This is the main cover of a small gripper, 600 a year, put on from below and closed to IP40, so with no gap of 1 mm. From the centre of its underside, z up, a light ring 70 mm across rests on it at z 70, with a lip 65.4 mm across reaching 2.6 mm down inside; two posts end at y ±22.4, z 52 with M3 threads, the core is 30 mm along x by 23 mm and comes down to z 2.3, and a circuit board 43 mm wide stands above z 42 out to y -16.6, with sockets out to y -19.6 above z 46. Fingers 15 mm wide slide along x with their tops at z 2, end covers 18.4 mm wide and 31.8 mm in radius fill the space above them from z 2.6 to 17.7, the width along y must stay below 42 mm up to z 29, and the sides take knocks of 150 N.

The cover is a cup of white PC-ABS with 2 mm walls, moulded with the parting at its rim. It narrows downward by 0.75 degrees.

A full round would be far too wide near the fingers, so both sides are scooped to flats 37 mm apart up to z 43.5. The scoops open downward, in line with the mould, and need no slides. A 7 mm hollow and 4.5 mm edges lead into them.

The screws go up through the scoops' shoulders, in wells of 6.2 mm that hide the heads. Bosses of about 10 mm rest on the posts at z 52. With 2 mm under the head, an M3x6 has 4 mm of thread left.

The finger slot is 17 mm wide at its top and 12.5 mm high, and the end covers lie behind its edges. Inside both round ends the bottom corner has a 5 mm radius, which follows the end covers and keeps the gap narrow.

The model, in build123d:

```python
"""Shell."""

from functools import cache
from math import radians, tan
from build123d import *

SHELL_Z = 31
RING_Z = 101
R = 35
WALL = 2
SHELL_H, SHELL_DRAFT = RING_Z - SHELL_Z, 0.75
FLAT = 18.5  # from the axis to each flat
SHOULDER, SCOOP_R, EDGE_R = 43.5, 7, 4.5
NOTCH_W, NOTCH_H, NOTCH_R, NOTCH_EDGE = 17, 12.5, 2, 0.8
POST_Y, SHELL_HOLE_D = 22.4, 6.2
BOSS_D, BOSS_H = 10, 52
END_CORNER_R, END_RUN_OUT = 5, 0.1
DRAFT = 1
CLEAR = {1.6: 1.8, 2.5: 2.9, 3: 3.4, 4: 4.5, 6: 6.6}
UP, DOWN = (Align.CENTER, Align.CENTER, Align.MIN), (Align.CENTER, Align.CENTER, Align.MAX)


def slope(angle):
    return tan(radians(angle))


@cache
def shell_skin(inset=0, past=0):
    """The shell's outer body, or with an inset the room inside it."""
    lean, shoulder = slope(SHELL_DRAFT), SHOULDER + inset
    with BuildPart() as skin:
        with Locations((0, 0, inset)):
            Cone(R - inset - (SHELL_H - inset) * lean, R - inset + past * lean, SHELL_H - inset + past, align=UP)
        with BuildSketch(Plane.YZ) as scoops:
            Polygon((FLAT - inset - (shoulder + 1) * lean, -1), (2 * R, -1), (2 * R, shoulder), (FLAT - inset, shoulder), align=None)
            fillet(scoops.vertices().group_by(Axis.Y)[-1].sort_by(Axis.X)[0], SCOOP_R + inset)
            mirror(about=Plane.YZ)
        extrude(amount=2 * R, both=True, mode=Mode.SUBTRACT)
        round_side = [e for f in skin.faces().filter_by(GeomType.CONE) for e in f.edges()]
        scoop_rims = [e for e in round_side if e.center().Z < shoulder + 1 and abs(e.center().Y) > FLAT / 2]
        fillet([*scoop_rims, *skin.faces().sort_by(Axis.Z)[0].edges()], EDGE_R - inset)
    return skin.part


@cache
def shell_outside():
    """The skin with the slot for the fingers and the two screw wells."""
    foot = NOTCH_W / 2 + (NOTCH_H + 1) * slope(DRAFT)
    with BuildPart() as outside:
        add(shell_skin())
        with BuildSketch(Plane.YZ) as notch:
            Polygon((-foot, -1), (foot, -1), (NOTCH_W / 2, NOTCH_H), (-NOTCH_W / 2, NOTCH_H), align=None)
            fillet(notch.vertices().group_by(Axis.Y)[-1], NOTCH_R)
        extrude(amount=2 * R, both=True, mode=Mode.SUBTRACT)
        fillet([e for e in outside.edges() if abs(e.center().Y) < foot and e.center().Z < NOTCH_H + 0.1 and (abs(e.center().X) > R / 2 or e.center().Z < 0.1)], NOTCH_EDGE)
        with GridLocations(0, 2 * POST_Y, 1, 2), Locations((0, 0, BOSS_H - WALL)):
            Cone(SHELL_HOLE_D / 2 + 0.1, SHELL_HOLE_D / 2 - 0.1, 15, align=DOWN, mode=Mode.SUBTRACT)
            Cylinder(CLEAR[3] / 2, WALL, align=UP, mode=Mode.SUBTRACT)
    return outside.part


@cache
def shell_room():
    inset = WALL - END_RUN_OUT
    with BuildPart() as room:
        with Locations((0, 0, inset)):
            Cone(R - inset - (SHELL_H - inset) * slope(SHELL_DRAFT), R, SHELL_H, align=UP)
        fillet(room.faces().sort_by(Axis.Z)[0].edges(), END_CORNER_R)
        add(shell_skin(WALL, 1), mode=Mode.INTERSECT)
        with GridLocations(0, 2 * POST_Y, 1, 2), Locations((0, 0, BOSS_H)):
            Cone(BOSS_D / 2 + 0.2, BOSS_D / 2 - 0.1, 18, align=DOWN, mode=Mode.SUBTRACT)  # screw bosses
    return room.part


with BuildPart() as shell:
    add(shell_outside())
    add(shell_room(), mode=Mode.SUBTRACT)

result = shell.part
```
